Lab equipment has to be bolted down anywhere along the deck of a research vehicle. Two of these pieces, one on each side, carry it.

Under the thin sheet deck lie M4 nuts in one line. Four are for this piece, at 0, 130, 260 and 410 mm from the rearmost of the four; one more under each end cap holds that cap. End caps stand against the piece at -36 and +500 mm.

The equipment comes with M6 T-nuts. Their body is 16 mm wide, 16 long and 5 high, the neck 7.8 wide. They must slide the whole length, past whatever holds the piece down.

Together the two carry 50 kg on four T-nuts. On a bad bump each nut pulls upward with about 370 N. Used outdoors, bare hands touch it. 200 a year.

A constant section with a long undercut slot is a T-slot extrusion. I saw it to 536 mm, drill it, break all cut edges by 0.3 mm and then anodise it. Left sharp, these edges could cut the bare hands that touch them. A deburring blade breaks those of the sawn ends, and a countersink those of the holes, from below and through the slot's mouth. That widens the holes' mouths to 5.1 mm, and the 7.6 mm screw heads still bear around them. The model leaves this small break out. The alloy is 6063-T6.

The section is 34 mm wide and 15 high. The slot's mouth is 8.2 mm and the space below it 16.6 wide and 8 high. The lips are 3 mm thick. With 185 N on each, at worst 4.2 mm from the root and over the nut's 16 mm, they see 32 MPa.

Four 4.5 mm holes in the 4 mm floor match the nuts in the deck. A button head of 7.6 mm passes the slot's mouth and stands 2.2 mm high. Held up against the lips by its screw, the T-nut has its underside 3 mm above the floor, so it slides over the heads. A loose one lies on the floor and stops at them until it is lifted.

A hollow on each side of the slot saves weight and leaves walls of at least 2.5 mm.

The model, in CadQuery:

```python
"""Rail. X runs forward, and its zero lies 240 mm ahead of the rearmost hole, from which the brief measures; z = 0 is the deck's top."""

import cadquery as cq

SIDES = {1: "left", -1: "right"}
CLEAR = {3: 3.4, 4: 4.5, 5: 5.5, 6: 6.6, 8: 8.4}
RAIL_W = 34
RAIL_H = 15
RAIL_REAR = -276
RAIL_FRONT = 260
RAIL_FLOOR = 4
RAIL_SCREWS = (-240, -110, 20, 170)


def both(half, axis=1):
    """A symmetric outline from its one half."""
    return [*half, *[tuple(-v if i == axis else v for i, v in enumerate(c)) for c in reversed(half)]]


def along_x(x):
    """A sketch plane across the vehicle: u is y, v is z."""
    return cq.Workplane("YZ").workplane(offset=x)


RAIL_SECTION = [(RAIL_W / 2, 0), (RAIL_W / 2, RAIL_H - 1), (RAIL_W / 2 - 1, RAIL_H), (4.1, RAIL_H), (4.1, RAIL_H - 3), (8.3, RAIL_H - 3), (8.3, RAIL_FLOOR)]  # slot 8, for M6 T-nuts
RAIL_VOID = [(10.8, 2.5), (14.5, 2.5), (14.5, 12), (10.8, 12)]

rail = along_x(RAIL_REAR).polyline(both(RAIL_SECTION, 0)).close().extrude(RAIL_FRONT - RAIL_REAR)
for s in SIDES:
    rail = rail.cut(along_x(RAIL_REAR).polyline([(s * u, v) for u, v in RAIL_VOID]).close().extrude(RAIL_FRONT - RAIL_REAR))
rail = rail.cut(
    cq.Workplane("XY").pushPoints([(x, 0) for x in RAIL_SCREWS]).circle(CLEAR[4] / 2).extrude(RAIL_FLOOR)
)  # all sawn and drilled edges are broken by 0.3 before anodising; not drawn

result = rail
```
